- Purpose: a hand-set stop that limits how far an air piston lifts, and so how far a glue valve opens.
- Datum: the outer face of the valve's cap.
- The cap has an M6 x 1 thread on the axis, running 8 mm inward. Beyond it is a spring with an inside diameter of 10.8 mm.
- With the valve shut, the piston's flat top is 17 mm inside the datum. The stop must allow any lift from 0 to 5 mm; 2 mm is normal.
- A sealing lock nut, M6 x 1 and 4 mm thick, sits on the cap and needs room at every setting.
- The piston strikes with up to 108 N.
- It is set by fingers and wiped with isopropyl alcohol.
- Make 300 a year.

Fingers set this stop, so it is a screw with its own knob, turned in one piece from 303 stainless, which stands the cleaning.

The M6 x 1 thread moves the stop 1 mm a turn, which makes the stroke easy to count by the line on the knob. The screw is 23 mm long below the knob. At the normal 2 mm stroke, its end is 15 mm inside the cap and the knob stands 8 mm above it. At zero stroke, 6 mm remains, enough for the 4 mm lock nut.

The end has a 0.6 mm chamfer and a flat 4.8 mm across. The piston's 108 N presses on it with 6.0 MPa. A 1.5 mm relief under the knob gives the threading tool room to run out.

The knob is 14 mm across the knurl and 7 mm high, with a 1 mm chamfer on its upper edge. Fingers also meet the lower edge, which would be sharp if left square, so it has a 0.5 mm chamfer.

A smooth rim would slip when damp, so it has a straight knurl of 0.8 mm pitch: 55 grooves, 0.3 mm deep and 0.6 mm wide, which run out in the two chamfers. The 0.2 mm of rim left between them keeps the ridges from being sharp. A blank top would not show the turns, so a line 1 mm wide and 0.5 mm deep is cut in it from the middle to the edge.

The part in CadQuery (millimetres):

```python
"""Stroke adjuster. z = 0 is the screw's inner end, 15 mm inside the cap's outer face at the normal stroke; z points out of the cap, towards the knob."""

import cadquery as cq

RELIEF_W = 1.5
KNOB_D = 14
KNOB_H = 7
KNURL_GROOVES, KNURL_DEPTH = 55, 0.3  # a pitch of 0.8 round the rim
MARK_W, MARK_DEPTH = 1, 0.5
ADJUSTER_D = 6
ADJUSTER_L = 23


def turned(profile):
    """A body of revolution about z from (radius, z) corners."""
    return cq.Workplane("XZ").polyline(profile).close().revolve(360, (0, 0, 0), (0, 1, 0))


r, under = ADJUSTER_D / 2, ADJUSTER_L - RELIEF_W
part = turned([(0, 0), (r - 0.6, 0), (r, 0.6), (r, under), (r - 0.6, under), (r - 0.6, ADJUSTER_L), (KNOB_D / 2 - 0.5, ADJUSTER_L), (KNOB_D / 2, ADJUSTER_L + 0.5),
               (KNOB_D / 2, ADJUSTER_L + KNOB_H - 1), (KNOB_D / 2 - 1, ADJUSTER_L + KNOB_H), (0, ADJUSTER_L + KNOB_H)])

# straight knurl of 90 degree grooves
knurl = (
    cq.Workplane("XY", origin=(0, 0, ADJUSTER_L))
    .polarArray(KNOB_D / 2, 0, 360, KNURL_GROOVES)
    .polygon(4, 2 * KNURL_DEPTH)
    .extrude(KNOB_H)
)

# the line that shows the turns, from the middle out over the edge
mark = (
    cq.Workplane("XY", origin=(0, 0, ADJUSTER_L + KNOB_H))
    .center(KNOB_D / 2, 0)
    .slot2D(KNOB_D + MARK_W, MARK_W)
    .extrude(-MARK_DEPTH)
)

result = part.cut(knurl).cut(mark)
```
